Closes the back of a servo motor over its position encoder. Measure from the joint face, rearward, and from the motor axis.

- Registers on a spigot 73.97 mm in diameter and 4.2 mm long, which carries an O-ring.
- Held by four M4 × 25 screws on an 84 mm circle, 32.5° anticlockwise from the flats' middles, seen from behind; the part in front is tapped 8 mm deep.
- Encoder inside: 50 mm in diameter, ending 16.6 mm behind the joint.
- Top flat 40 mm above the axis. A cable cap sits there on a gasket that leaves its screws outside, centred 11.2 mm behind the joint, with M2 screws at ±5.3 mm along and ±8.2 mm across, entering 3 mm.
- A plug of 7.5 × 2.8 mm passes through the top; the lead's 8.2 mm hexagonal ferrule must not.
- Outline within 80 mm square, corners clear for 10 mm screw heads on a 90 mm circle.
- IP65, about 100 °C, parcel knocks. 20,000 a year.

A closed cup with pockets and thick spots suits die casting in A380 at this volume. The outside has 0.7° of draft and the inside 2°. Only the register, holes and threads are machined.

The cup is 22 mm long with a 2.4 mm end wall, which leaves 3 mm behind the encoder. Its register is bored to 74 mm, 4.4 mm deep, so the spigot never bottoms before the joint closes.

Screw heads sink into 5 mm pockets, leaving 17 mm of cover under them. With the 8 mm thread in front, that uses the full 25 mm of screw.

The cap's M2 holes are blind, 4.2 mm deep, so water can't follow the threads. The round inside alone would leave less than 0.5 mm under some of them, so a flat pad thickens the top wall. The cable slot is 9 × 6.6 mm: the plug passes and the ferrule doesn't.

The part in CadQuery (millimetres):

```python
"""Encoder cover. z = 0 is the joint face, on the motor's axis; rearward is -z, and y is up.

The product's x, which places the cable cap, runs forward along the axis from 0 at the motor's mounting face, 123 mm ahead of the joint;
its heights count from the frame's underside.
"""

import math
import cadquery as cq

FRAME = 80
AXIS_Z = FRAME / 2
COVER_LAND = 26  # half the width of the flats between the corner grooves
GROOVE_R, EDGE_R = 7, 1.5
FLANGE_L, HOUSING_L, SHIELD_L, COVER_L = 13, 102, 8, 22
Z_HOUSING = -FLANGE_L
Z_SHIELD = Z_HOUSING - HOUSING_L
Z_COVER = Z_SHIELD - SHIELD_L
BOLT_R, BODY_BOLT_ANGLE, COVER_BOLT_ANGLE = 42, 31.5, -32.5  # two pinwheels of four, from each flat's middle
DRAFT = 1
CORE_DRAFT = 2
STOCK = 0.5
LEAD_IN = 0.5
CLEAR = {2: 2.3, 2.5: 2.9, 3: 3.4, 4: 4.5}
PITCH = {2: 0.4, 2.5: 0.45, 3: 0.5, 4: 0.7, 5: 0.8}
REAR_BORE = 74
COVER_REGISTER_L = 4.4
POCKET_DEPTH = 5
COVER_POCKET, COVER_POCKET_R = (31.3, 18.3), 4.3
COVER_DRAFT, COVER_WALL, COVER_EDGE_R = 0.7, 2.4, 0.6
ENCODER_SLOT = (9, 6.6)  # passes the board's plug, but not the lead's ferrule
COVER_PAD = 34.8  # from the axis: thickens the top wall for the cap's blind threads
ENCODER_CAP_X, ENCODER_CAP_SCREWS = -134.2, (5.3, 8.2)
CAP_THREAD, CAP_HOLE = 3.6, 4.2  # an M2 x 6 enters 3; blind, since the screws stand outside the gaskets


def slope(angle):
    return math.tan(math.radians(angle))


def polar(r, angle):
    return r * math.cos(math.radians(angle)), r * math.sin(math.radians(angle))


def circle_of(r, count, first):
    return [polar(r, first + k * 360 / count) for k in range(count)]


BODY_BOLTS, COVER_BOLTS = circle_of(BOLT_R, 4, BODY_BOLT_ANGLE), circle_of(BOLT_R, 4, COVER_BOLT_ANGLE)


def turned(points):
    """Round body about z, its half section running through (diameter, z) points."""
    return (
        cq.Workplane("XZ")
        .polyline([(d / 2, z) for d, z in points])
        .close()
        .revolve(360, (0, 0, 0), (0, 1, 0))
    )


def frame_outline(land, z):
    """The square with its four corner grooves."""
    inner = FRAME / 2 - 1
    outline = (
        cq.Sketch()
        .rect(FRAME, FRAME)
        .rarray(FRAME + 2 * land, FRAME + 2 * land, 2, 2)
        .rect(FRAME, FRAME, mode="s")
        .reset()
        .vertices(cq.selectors.BoxSelector((-inner, -inner, -1), (inner, inner, 1)))
        .fillet(GROOVE_R)
        .reset()
        .vertices("<X or >X or <Y or >Y")
        .fillet(EDGE_R)
        .reset()
    )
    return cq.Workplane("XY", origin=(0, 0, z)).placeSketch(outline)


def corner_pockets(corner, r, hand, z):
    """Four pockets for screw heads, each open to a flat and to its groove; hand is 1 or -1."""
    size = 20
    x, y = corner[0] + size / 2, hand * (corner[1] + size / 2)
    pockets = (
        cq.Sketch()
        .push([(x, y), (-y, x), (-x, -y), (y, -x)])
        .rect(size, size)
        .reset()
        .vertices()
        .fillet(r)
        .reset()
    )
    return cq.Workplane("XY", origin=(0, 0, z)).placeSketch(pockets)


def cap_screws():
    """Where the cap's four screws stand on the frame's top, as the product's (x, y)."""
    u, v = ENCODER_CAP_SCREWS
    return [(ENCODER_CAP_X + i * u, j * v) for i in (1, -1) for j in (1, -1)]


def top_at(x):
    """Height of the top flat, which falls along the cover by its draft."""
    return FRAME - max(Z_COVER - LEAD_IN - x, 0) * slope(COVER_DRAFT)


def cap_mouths(z):
    """The mouths of the cap's threads, in a piece whose origin lies at z on the axis."""
    return [(y, top_at(x) - AXIS_Z, x - z) for x, y in cap_screws()]


def cap_thread():
    """A blind M2 hole with a flat floor, down from y = 0."""
    core = 2 - PITCH[2]
    hole = turned([(0, LEAD_IN), (2, LEAD_IN), (2, -CAP_THREAD), (core, -CAP_THREAD), (core, -CAP_HOLE), (0, -CAP_HOLE)])
    return hole.rotate((0, 0, 0), (1, 0, 0), -90)


def cover_casting():
    """The encoder cover as it leaves the die; the die parts just behind the joint face."""
    floor, room = COVER_WALL - COVER_L, REAR_BORE - 2 * STOCK
    body = (
        frame_outline(COVER_LAND, -LEAD_IN)
        .extrude(-(COVER_L - LEAD_IN), taper=COVER_DRAFT)
        .faces("<Z")
        .edges()
        .fillet(COVER_EDGE_R)
    )
    lead_in = frame_outline(COVER_LAND, -LEAD_IN).extrude(LEAD_IN, taper=45)
    pockets = corner_pockets(COVER_POCKET, COVER_POCKET_R, -1, POCKET_DEPTH - COVER_L).extrude(-(POCKET_DEPTH + 1), taper=-DRAFT)

    pad = (
        cq.Workplane("XY", origin=(0, 0, -COVER_REGISTER_L))
        .center(0, COVER_PAD + FRAME / 16)
        .rect(FRAME / 2, FRAME / 8)
        .extrude(floor, taper=-CORE_DRAFT)
    )
    inside = (
        turned([(0, 0), (room, 0), (room + 2 * floor * slope(CORE_DRAFT), floor), (0, floor)])
        .faces("<Z")
        .edges()
        .fillet(2)
        .cut(pad)
    )

    # The four lobes without a cover screw are cored out from the joint face
    core = cq.Solid.makeCone(1.5, 2.2, 15, pnt=cq.Vector(0, 0, -15))
    cores = cq.Workplane("XY").pushPoints(BODY_BOLTS).eachpoint(lambda loc: core.moved(loc))
    return body.union(lead_in).cut(pockets).cut(inside).cut(cores)


register = turned([(0, 0), (REAR_BORE + 0.8, 0), (REAR_BORE, -0.8), (REAR_BORE, -COVER_REGISTER_L), (0, -COVER_REGISTER_L)])
bolt_holes = cq.Workplane("XY").pushPoints(COVER_BOLTS).circle(CLEAR[4] / 2).extrude(COVER_L, both=True)
part = cover_casting().cut(register).cut(bolt_holes)

for mouth in cap_mouths(Z_COVER):
    part = part.cut(cap_thread().translate(mouth))

# On the top flat, x and y run as the product's do
slot = (
    cq.Workplane(cq.Plane(origin=(0, FRAME / 2, -Z_COVER), xDir=(0, 0, 1), normal=(0, 1, 0)))
    .center(ENCODER_CAP_X, 0)
    .slot2D(*ENCODER_SLOT, angle=90)
    .extrude(-10)
)

result = part.cut(slot)
```
